A light boom holds up hoses beside a robot arm. This piece joins the boom's bar to the arm.

Use x along the bar toward its loaded end and y across it, with y = 0 on the bar's middle. The arm offers a flat pad that faces down, from x = −52 to 20 and y = −68 to −28, with two M10 threads at (−34, −46) and (2, −46). Along y = −68 a wall of the arm reaches some 20 mm further down. An eye bolt hangs from the arm at (−106, −58); its collar is 25 mm across and level with the plate, and its ring lies along the bar. The bar is 30 mm wide, starts at x = −310 and runs far past the pad. Its underside is level with the pad's face.

The boom's weight and load come to 60 N, and bring a moment of 34 N m to the screws. Hoses may brush past. The boom must come off the arm with a hex key. We build 200 a year.

Pad and bar lie in one plane, so a single flat plate under both can join them, with no bend and no spacer. It is profile-cut from 8 mm S235 and welded to the bar; two M10 screws from below hold it to the pad.

The weakest section runs through a screw hole, where 75 mm of width is left: 34,000 / (75 × 8² / 6) = 43 MPa. That leaves plenty for jerks from the hoses.

Along the bar the plate is a strip from x = −290 to 17. It is 48 mm wide, so it stands out 11 mm on one side of the bar and 7 on the other, which gives both fillet welds a ledge. Toward the pad it widens on a slope to y = −64, and leaves 18 mm from the screws' middle to that edge. The edge stays 4 mm clear of the arm's wall, and the slope 4 mm clear of the eye bolt's collar.

Both faces have their edges ground off by 0.5 mm, since hoses may touch them.

CAD program (FreeCAD, mm):

```python
"""Boom plate. z points down from the bar's middle, so the pad's face lies at z = 20."""

import FreeCAD as App
import Part
from FreeCAD import Vector

EDGE_BREAK = 0.5

BOOM_PAD, BOOM_PLATE_T = 20, 8
BOOM_SCREWS = [(-34, -46), (2, -46)]
SCREW_CLEARANCE = 11  # M10
# Corners (u, v). A third number rounds the corner.
BOOM_PLATE = [(-290, -26, 5), (-130, -26), (-60, -64), (17, -64, 8), (17, 22, 5), (-290, 22, 5)]

corners = [Vector(p[0], p[1], BOOM_PAD) for p in BOOM_PLATE]
part = Part.Face(Part.makePolygon(corners + corners[:1])).extrude(Vector(0, 0, BOOM_PLATE_T))

middle = BOOM_PAD + BOOM_PLATE_T / 2
for p in BOOM_PLATE:
    if len(p) > 2:
        corner = Vector(p[0], p[1], middle)
        part = part.makeFillet(p[2], [e for e in part.Edges if e.CenterOfMass.distanceToPoint(corner) < 0.01])

# The outlines of both broad faces
rims = [e for e in part.Edges if abs(e.CenterOfMass.z - middle) > BOOM_PLATE_T / 2 - 0.01]
part = part.makeChamfer(EDGE_BREAK, rims)

# Clearance holes
for x, y in BOOM_SCREWS:
    part = part.cut(Part.makeCylinder(SCREW_CLEARANCE / 2, BOOM_PLATE_T + 2, Vector(x, y, BOOM_PAD - 1)))

result = part
Part.show(result)
```
